- Cover over the belt take-up at a conveyor lane's outer end; one piece for left and right.
- Measure X from the drum's axis at its nominal setting, positive outward, and heights from the belt's top.
- The side rail ends at X −130. Screws M6 clamp the cover to it at (−155, −40) and (−170, −116).
- The take-up cap slides behind the cover, from 10 mm inward to 20 mm outward. An M8 screw at (−35, −21) moves with it and must lock it against the cover.
- A button housing with an open back covers X −142 to −2, heights −116 to −30. M5 screws: (−135, −47) and (−9, −47). A lead passes at (−80, −67).
- A separate jack screw takes the belt's pull.
- Indoor hall, 160 a year.

Three jobs meet in one plane: clamping to the rail, locking the take-up and closing the housing. A flat 6 mm S235 plate does all three. It is laser cut, drilled, tapped M5 for the housing and powder coated.

The locking screw must follow the cap, so it passes through a slot 9 mm wide with 30 mm between its end centres, from X −45 to −15. That is the take-up's whole travel, and the belt can be tensioned with the cover in place. The plate only has to hold the clamp, because the jack screw carries the pull.

The outline reaches X 0 and −122 in height, just past the housing, so its open back is shut. At the rail the plate drops to −150 to surround the lower clamp screw. A 12 mm hole takes the lead and its grommet. Corners are rounded to 5 mm.

The part in CadQuery (millimetres):

```python
"""Tail cover."""

import cadquery as cq

SIDES = -1, 1
CLEAR = {3: 3.4, 4: 4.5, 5: 5.5, 6: 6.6, 8: 9, 10: 11}
RAIL_H = 150
BELT_T = 3
DRUM_D = 90
TAIL_X = 1620
DRUM_Z = -BELT_T - DRUM_D / 2
RAIL_X = (-330, 1490)
ROLLER_D = 40
GROOVE_Z = (-40, -2 * BELT_T - DRUM_D - ROLLER_D / 2)
COVER_T = 6
THROUGH_BOLTS = [(25, GROOVE_Z[0]), (40, GROOVE_Z[1])]  # from the rail's end, height
TAKE_UP = (-10, 20)
TAKE_UP_CLAMP = (-35, 27)
HOUSING_END = 14
OUTER_HOUSING, OUTER_AT, OUTER_GROOVES, OUTER_BUTTON = (140, 86, 39), (1548, -73), (26,), (1540, -74)
STOP_WIRE_Z = -67
WIRE_HOLE = 12


def tail_bolts(bolts):
    return [(RAIL_X[1] - x - TAIL_X, z) for x, z in bolts]


def housing_screws(size, grooves):
    return [(s * (size[0] - HOUSING_END) / 2, v) for s, v in zip(SIDES, (grooves[-1], grooves[0]))]


start, end = RAIL_X[1] - 65 - TAIL_X, RAIL_X[1] - TAIL_X
plate = (
    cq.Workplane("XZ")
    .polyline([(start, -RAIL_H), (end - 20, -RAIL_H), (end + 10, -122), (0, -122), (0, -6), (start, -6)])
    .close()
    .extrude(COVER_T / 2, both=True)
    .edges("|Y")
    .fillet(5)
)

plate = (
    plate.copyWorkplane(cq.Workplane("XZ", origin=(0, -COVER_T / 2, 0)))
    .pushPoints(tail_bolts(THROUGH_BOLTS))
    .hole(CLEAR[6])
    .pushPoints([(TAKE_UP_CLAMP[0] + sum(TAKE_UP) / 2, DRUM_Z + TAKE_UP_CLAMP[1])])
    .slot2D(TAKE_UP[1] - TAKE_UP[0] + CLEAR[8], CLEAR[8])
    .cutBlind(-COVER_T)
    .pushPoints([(OUTER_AT[0] + u - TAIL_X, OUTER_AT[1] + v) for u, v in housing_screws(OUTER_HOUSING, OUTER_GROOVES)])
    .hole(5)
    .pushPoints([(OUTER_BUTTON[0] - TAIL_X, STOP_WIRE_Z)])
    .hole(WIRE_HOLE)
)

result = plate
```
